This part carries the steered drive unit of a pallet truck. Positions are from the steering axis, with left and right as seen from the truck's front.
- Below: slewing bearing, 240 mm across, with a 193.95 mm spigot 4 mm high and twelve M10 threads on a 220 mm circle, bolted from above.
- Above: steering gearmotor 165 left, 60 mm spigot, M6 screws at 64 x 64.
- A 10 mm pin on the unit, at radius 127 and pointing right, must stop at 95° each way.
- Support: two upright 25 mm plates, middles 257.5 left and right, shared with outer shelves; a wall 210 behind.
- Gear guard: M5 at 215 left and 164 right, 100 ahead and behind.
- Panel: M6 at 105 left and 92 right, 140 ahead. Battery: M8 at 150 right, 101 ahead.
- Switch with an M5 x 0.5 barrel 129 behind. Leads with 10 mm plugs pass 164 ahead, at 15 left and 98 right.
- Load: 7 kN up at the bearing; 20 kN down from the lift cylinder's two upright lugs, 21.5 left and right, 168 behind.
- 150 a year.

The bearing wants a flat seat, and everything around it is welded. I cut the plate from 15 mm S355 by laser, then drill it and face the seat while it is still bare: 288 mm across and 1 mm deep, in one set-up with both pilot bores. Bolted to a jig plate through the bearing's holes, it stays flat during welding.

Across the 194 mm bore only 204 mm of width is left, 14 mm thick at the seat. With 7 kN spread round the bearing and held at the side plates, bending there is about 90 MPa. The cylinder's lugs stand 42 mm from the wall, which takes most of their load.

The plate is 515 mm wide, so each edge ends on the middle of its support and leaves the other half to the shelf. Two holes for 10 mm dowels lie on the 127 mm radius at 99.5°, where pin and dowel touch at 95°. The small fixings are threaded straight into the plate, and the leads get 20 mm holes for grommets.

The part in build123d (millimetres):

```python
"""Deck. x runs to the right as seen from the front, y to the back, z up from the floor; the steering axis stands at x = 0, y = 204."""

import math
from functools import cache
from build123d import *

SIDES = (-1, 1)
CLEAR = {3: 3.4, 4: 4.5, 5: 5.5, 6: 6.6, 8: 9, 10: 11}  # ISO 273 clearance holes
TIGHT = 0.02  # seats of dowels and outer bearing rings, off the hole
DOWEL = 10  # all stops are hardened dowels
BODY_BACK = 420
WALL_T = 6
WALL_Y = BODY_BACK - WALL_T
CHARGER_AT = (350, 266)
CHARGER_POLES = (-18, 18)
DECK_LOW, DECK_T = 305, 15
DECK_FRONT = 16
RISER_X = 330  # the thick leads rise here, between battery and flank
DECK_WAYS = [(-335, 365), (-15, 40), (98, 40), (-370, 290), *((RISER_X, CHARGER_AT[0] + y) for y in CHARGER_POLES)]  # grommets: two in the deck, two in each shelf
FORK_X = 257.5
WALL_WAY_D = 20
STEER_Y = 204
MODULE = 2.5
RING_TEETH = 110
PINION_TEETH = 22
PINION_X = -MODULE * (RING_TEETH + PINION_TEETH) / 2
SLEW_PILOT = 194
SLEW_SEAT = DECK_LOW + 1
SLEW_SEAT_D = 288
STEER_STOP, STEER_STOP_R = 95, 127
HOME_D = 5
HOME_R = 129
PAN_X = (-201, 150)
PAN_SCREWS = [(x, s * 100) for x in (PAN_X[0] - 14, PAN_X[1] + 14) for s in SIDES]
SERVO_PILOT = 60
SERVO_PITCH = 64
BATTERY_BOLTS = [(150, 103), (280, 103), (327, 150), (327, 230)]
PANEL_Y = 88
PANEL_BOLTS = [(x, PANEL_Y - 24) for x in (-268, -105, 92)]  # each in an open lane between the cases


def polar(r, angle):
    return r * math.cos(math.radians(angle)), r * math.sin(math.radians(angle))


def circle_of(d, count, start=0):
    return [polar(d / 2, start + 360 * k / count) for k in range(count)]


def corners(pitch, at=(0, 0)):
    return [(at[0] + a * pitch[0] / 2, at[1] + b * pitch[1] / 2) for a in SIDES for b in SIDES]


STEERING = Pos(0, STEER_Y, 0)
SLEW_BOLTS = circle_of(220, 12, 15)
SERVO_BOLTS = corners((SERVO_PITCH, SERVO_PITCH), (PINION_X, 0))
STEER_STOPS = [polar(STEER_STOP_R, s * (STEER_STOP + 2 * math.degrees(math.asin(DOWEL / 2 / STEER_STOP_R)))) for s in SIDES]
HOME_SENSOR = polar(HOME_R, 90)


def face_of(edges):
    face = Face(Wire(edges))
    return face if face.normal_at().Z > 0 else -face


def outline(*points):
    """A polygon; a third number rounds that corner."""
    runs = []
    for before, here, after in zip(points[-1:] + points[:-1], points, points[1:] + points[:1]):
        p = Vector(*here[:2])
        if len(here) < 3 or not here[2]:
            runs.append([p])
            continue
        a, b = ((Vector(*q[:2]) - p).normalized() for q in (before, after))
        half = math.acos(a.dot(b)) / 2
        reach = here[2] / math.tan(half)
        runs.append([p + a * reach, p + (a + b).normalized() * (here[2] / math.sin(half) - here[2]), p + b * reach])
    arcs = [Edge.make_three_point_arc(*run) for run in runs if len(run) == 3]
    return face_of(arcs + [Edge.make_line(a[-1], b[0]) for a, b in zip(runs, runs[1:] + runs[:1]) if (a[-1] - b[0]).length > 1e-6])


def both_halves(*points):
    """An outline that is symmetric about its upright axis, from the right half."""
    return outline(*points, *((-p[0], *p[1:]) for p in points[::-1]))


def pierce(points, d):
    """Round holes in the sketch at hand."""
    with Locations(*points):
        Circle(d / 2, mode=Mode.SUBTRACT)


def turned(*points, at=Location(), mode=Mode.ADD):
    """A profile (r, z) revolved about z; a third number chamfers that corner."""
    profile = []
    for before, here, after in zip(points[-1:] + points[:-1], points, points[1:] + points[:1]):
        p = Vector(*here[:2])
        profile += [tuple(p + (Vector(*q[:2]) - p).normalized() * here[2])[:2] for q in (before, after)] if len(here) > 2 else [here]
    add(at * Solid.revolve(Plane.XZ * outline(*profile), 360, Axis.Z), mode=mode)


def ring(bore, d, low, top, edge=0, at=Location(), mode=Mode.ADD):
    rim = (edge,) if edge else ()
    turned((bore / 2, low), (d / 2, low, *rim), (d / 2, top, *rim), (bore / 2, top), at=at, mode=mode)


@cache
def make_deck():
    """The drive seat, between the middles of the two webs."""
    with BuildPart() as deck:
        with BuildSketch(Plane.XY.offset(DECK_LOW)):
            add(both_halves((FORK_X, DECK_FRONT), (FORK_X, WALL_Y)))
            pierce(DECK_WAYS, WALL_WAY_D)
            pierce(BATTERY_BOLTS, 8)
            pierce(PANEL_BOLTS, 6)
            with Locations((0, STEER_Y)):
                pierce([(0, 0)], SLEW_PILOT)
                pierce(SLEW_BOLTS, CLEAR[10])
                pierce([(PINION_X, 0)], SERVO_PILOT)
                pierce(SERVO_BOLTS, 6)
                pierce(STEER_STOPS, DOWEL - TIGHT)
                pierce(PAN_SCREWS, 5)
                pierce([HOME_SENSOR], HOME_D)
        extrude(amount=DECK_T)
        ring(0, SLEW_SEAT_D, DECK_LOW, SLEW_SEAT, at=STEERING, mode=Mode.SUBTRACT)
    return deck.part


result = make_deck()
```
